Design the box-shaped cover that closes the wiring space of a wall lamp and carries the lamp's pivot block.

Datum: centre of its front, wall side open.
- It slides over a bracket 117 mm wide, 130 mm high and 17 mm deep, which has M4 threads in both sides, 50.75 mm above and below centre and 10 mm from the wall. These screws hold the whole lamp.
- Inside, a terminal strip stands 15 mm off the wall.
- A 140 × 171.5 mm trim plate is joined to its front and should hide the side screws, whose heads stand out 3.1 mm.
- The block is screwed on from inside: M5 at 32.5 mm above and 14 mm below centre, an M4 earth screw 16 mm above.
- Leads pass 25 mm below centre in a strain relief for an 8 mm hole with flats 7.3 mm apart.
- A later cord needs a 10 mm hole in the underside.
- Tipping moment 7 N m with 10 N hung on the lamp. Indoor use; 4,000 a year.

A drawn box would need dies that 4,000 a year don't justify, so this is a laser-cut blank of 1.21 mm DC01 steel with four flanges folded on a press brake. All bends share one inside radius, equal to the sheet's thickness.

Outside it measures 120 × 152 × 20 mm. That leaves 0.3 mm a side over the bracket and nearly 4 mm above the terminal strip. The trim plate overhangs the sides by 10 mm, enough to cover the screw heads. The upright flanges run the full height and the end flanges fit between them with a 0.2 mm gap, so the corners look closed without welding.

The side holes are 5 mm for M4 screws, because folded flanges scatter more than laser-cut holes. The holes in the floor are normal clearance holes, and the strain relief's hole keeps its two flats so the bushing can't turn. Powder coat goes on after the trim plate is spot-welded, with earth points masked.

CAD program (CadQuery, mm):

```python
"""Wall pan."""

import math

import cadquery as cq

PAN_H = 152
PAN_DEEP = 20
PAN_W = 120
PAN_T = 1.21
PAN_GAP = 0.2
SIDE_PITCH, SIDE_OUT = 101.5, 10  # side screws: apart, and from the wall
SIDE_HOLE = 5
CORD_HOLE = 10  # for the optional plug-in cord
GRIP_HOLE = 8
GRIP_FLATS = 7.3
CLEAR = {4: 4.5, 5: 5.5}  # clearance holes
BLOCK_H = 80
SCREW_Z = (26, 72.5)
EARTH_Z = 56
PASSAGE_Z = 15
BACK_HOLES = [(z - BLOCK_H / 2, thread) for z, thread in zip((*SCREW_Z, EARTH_Z), (5, 5, 4))]  # height from the middle, thread
PASSAGE_Y = PASSAGE_Z - BLOCK_H / 2


def channel(plane, width, depth, t):
    """Section of a sheet with two flanges, bent to an inside radius of one thickness."""
    w = width / 2
    return (
        cq.Workplane(plane)
        .moveTo(-w, depth)
        .lineTo(-w, 2 * t)
        .tangentArcPoint((2 * t, -2 * t))
        .lineTo(w - 2 * t, 0)
        .tangentArcPoint((2 * t, 2 * t))
        .lineTo(w, depth)
        .lineTo(w - t, depth)
        .lineTo(w - t, 2 * t)
        .tangentArcPoint((-t, -t))
        .lineTo(-w + 2 * t, t)
        .tangentArcPoint((-t, t))
        .lineTo(-w + t, depth)
        .close()
    )


def double_d(d, flats):
    """A round hole with two flats."""
    x, y = math.sqrt(d**2 - flats**2) / 2, flats / 2
    return (
        cq.Workplane("XY")
        .moveTo(-x, -y)
        .lineTo(x, -y)
        .threePointArc((d / 2, 0), (x, y))
        .lineTo(-x, y)
        .threePointArc((-d / 2, 0), (-x, -y))
        .close()
    )


corner = 2 * PAN_T
pan = channel("XZ", PAN_W, PAN_DEEP, PAN_T).extrude(PAN_H / 2 - corner, both=True)
pan = pan.union(channel("YZ", PAN_H, PAN_DEEP, PAN_T).extrude(PAN_W / 2 - corner, both=True))

# above the bends the flanges run on and close the corners
pan = pan.union(
    cq.Workplane("XY", origin=(0, 0, corner))
    .rarray(PAN_W - PAN_T, 1, 2, 1)
    .rect(PAN_T, PAN_H)
    .extrude(PAN_DEEP - corner)
)
pan = pan.union(
    cq.Workplane("XY", origin=(0, 0, corner))
    .rarray(1, PAN_H - PAN_T, 1, 2)
    .rect(PAN_W - 2 * (PAN_T + PAN_GAP), PAN_T)
    .extrude(PAN_DEEP - corner)
)

for y, thread in BACK_HOLES:
    pan = pan.cut(cq.Workplane("XY").center(0, y).circle(CLEAR[thread] / 2).extrude(PAN_T))
pan = pan.cut(double_d(GRIP_HOLE, GRIP_FLATS).extrude(PAN_T).translate((0, PASSAGE_Y, 0)))
pan = pan.cut(
    cq.Workplane("YZ", origin=(0, 0, PAN_DEEP - SIDE_OUT))
    .rarray(SIDE_PITCH, 1, 2, 1)
    .circle(SIDE_HOLE / 2)
    .extrude(PAN_W, both=True)
)
pan = pan.cut(cq.Workplane("XZ").center(0, PAN_DEEP / 2).circle(CORD_HOLE / 2).extrude(PAN_H))

result = pan
```
